Fitters lie on their backs to fix our basin mixer, in a space 60 mm across with no room to swing a spanner. This part must let them clamp it with a screwdriver.

It runs on an M32 x 1.5 shank below a steel pressure washer, 50 mm outside and 32.5 mm inside. The clamp must hold at least 570 N when someone leans on the spout. Before it reaches the shank it has to pass over a hose's swivel nut next to the other hose, which together need a circle of 30.3 mm as they hang, or 29.6 mm when pushed together. Up to 8 mm of the shank's length is available for it. Damp air, no standing water. Quantity: 20,000 yearly.

The job is split in two: the nut is spun up by hand, and two M4 screws through it then push against the washer. Each needs to give only about 285 N, which a screwdriver does easily.

The nut is turned from brass C360 tube, which does not rust onto the shank, and knurled outside for wet fingers. It uses the full 8 mm height, for more than five turns of thread on the shank.

The tapped holes sit 20.5 mm from the axis, where the screws land on the washer's face. With a 49.5 mm outside this leaves 2.25 mm of wall outside each hole and 2.5 mm towards the shank's thread. The bore at the thread's crests is about 30.4 mm, so the hose end passes with little to spare. Outer edges are chamfered by 0.7 mm.

CAD program (FreeCAD, mm):

```python
"""Clamp nut. Knurled; it is run up by hand, and its two screws then press the washers against the deck."""

import FreeCAD as App
import Part
from FreeCAD import Vector

LEAD = 0.7
SHANK_D = 32
CLAMP_D = 49.5
CLAMP_H = 8
SCREW_D = 4
SCREWS = [(-20.5, 0), (20.5, 0)]

nut = Part.makeCylinder(CLAMP_D / 2, CLAMP_H)
rims = [e for e in nut.Edges if isinstance(e.Curve, Part.Circle)]
nut = nut.makeChamfer(LEAD, rims)
nut = nut.cut(Part.makeCylinder(SHANK_D / 2, CLAMP_H))
for x, y in SCREWS:
    nut = nut.cut(Part.makeCylinder(SCREW_D / 2, CLAMP_H, Vector(x, y, 0)))

result = nut
Part.show(result)
```
